- Carries the emergency stop of a delivery robot, on the side that leads in travel, independent of the outer cover.
- Datum: body axis and floor; -x is the way of travel.
- Shelf: aluminium, underside at z = 538, front edge at x = -122, M4 threads at (-102, ±20).
- Button: 16 mm body, needs a 16.3 mm hole in a panel of 1 to 6 mm, and 28 mm of depth. A yellow plate, 60 mm across and 1 mm thick, lies under its collar. The plate's face stands at x = -189, its middle at z = 650, y = 0.
- The open door's tail ends near x = -188, y = 26, between z = 605 and 625. Nothing may touch it.
- Load: a flat hand strikes the button with 150 N toward +x.
- Indoors, dry.
- 2,000 a year.

A blow of 150 N, 114 mm above the foot's middle plane, bends this bracket with 17 N m. That asks for steel: 4 mm S235, laser-cut, bent twice and zinc-plated.

The foot lies under the shelf and is 60 mm wide. Its section modulus is 60 x 16 / 6 = 160 mm3, so the stress at the shelf's edge is 107 MPa of 235. The blow pulls the foot off the shelf about that edge, and two screws 20 mm behind it take about 430 N each.

From the foot the strip climbs at 50 degrees to x = -186 and then stands upright. It narrows to 40 mm before the height of the door's tail, which leaves 6 mm beside it. There the bending is less: 8.5 N m on 107 mm3 is 80 MPa.

The head is a 60 mm disc that backs the whole yellow plate. With that plate, the button clamps 5 mm, within its range.

CAD program (CadQuery, mm):

```python
"""Button bracket. It carries the stop button free of the front shell, and leads a blow into the shelf. Its neck clears the open door's tail."""

import math
import cadquery as cq

WALL = 3
STOP_X, STOP_Z = -189, 650  # the stop button stands on the leading side: the face of its yellow plate
BIN_H = 320
DECK_TOP = 215
POST_L = BIN_H + WALL
SHELF_Z = DECK_TOP + POST_L
SHELF_FRONT_X = -122
THICK = 4
BUTTON_HEEL_X, BUTTON_SLANT, BUTTON_FOOT_W, BUTTON_NECK_W = SHELF_FRONT_X - 6, 50, 60, 40  # the stop button's bracket rises from under the shelf
BUTTON_BOLTS = [(-102, -20), (-102, 20)]
LEGEND_D = 60  # its yellow plate's diameter
LEGEND_T = 1  # that plate's thickness
STOP_HOLE = 16.3  # hole in the panel
SIDES = (-1, 1)


def tan(degrees):
    return math.tan(math.radians(degrees))


def bent(line, t, width):
    """Sheet of thickness t along a middle line (x, z), with an inner radius of t at each bend."""
    points = [cq.Vector(*p) for p in line]
    ways = [(b - a).normalized() for a, b in zip(points, points[1:])]
    faces, bends = [], []
    for side in SIDES:
        corners = []
        for p, before, after in zip(points, ways[:1] + ways, ways + ways[-1:]):
            way = before + after
            q = p + cq.Vector(-way.y, way.x) * (side * t / 2 / (1 + before.dot(after)))
            corners.append((q.x, q.y))
            turn = before.cross(after).z * side
            if abs(turn) > 1e-6:
                bends.append(((q.x, 0, q.y), t if turn > 0 else 2 * t))
        faces.append(corners)
    sheet = cq.Workplane("XZ").polyline(faces[0] + faces[1][::-1]).close().extrude(width / 2, both=True)
    for corner, radius in bends:
        sheet = sheet.edges(cq.selectors.NearestToPointSelector(corner)).fillet(radius)
    return sheet


x, foot = STOP_X + LEGEND_T + THICK / 2, SHELF_Z - THICK / 2
toe, heel, knee = (BUTTON_BOLTS[0][0] + 8, foot), (BUTTON_HEEL_X, foot), (x, foot + (BUTTON_HEEL_X - x) * tan(BUTTON_SLANT))
slant = cq.Plane(cq.Location((BUTTON_HEEL_X, 0, foot), (0, BUTTON_SLANT, 0)) * cq.Location((-15, 0, 0)))
half = [(0, BUTTON_FOOT_W / 2), (-60, BUTTON_NECK_W / 2)]

neck = bent([toe, heel, knee, (x, STOP_Z)], THICK, BUTTON_NECK_W)
wide_foot = bent([toe, heel, (slant.origin.x, slant.origin.z)], THICK, BUTTON_FOOT_W)
taper = (
    cq.Workplane(slant)
    .polyline(half + [(u, -v) for u, v in half[::-1]])
    .close()
    .extrude(THICK / 2, both=True)
)
button = cq.Workplane("YZ", origin=(x, 0, STOP_Z))
plate = button.circle(LEGEND_D / 2).extrude(THICK / 2, both=True)
stop_hole = button.circle(STOP_HOLE / 2).extrude(20, both=True)
bolt_holes = (
    cq.Workplane("XY", origin=(0, 0, SHELF_Z))
    .pushPoints(BUTTON_BOLTS)
    .circle(4.5 / 2)
    .extrude(20, both=True)
)

result = neck.union(wide_foot).union(taper).union(plate).cut(stop_hole).cut(bolt_holes)
```
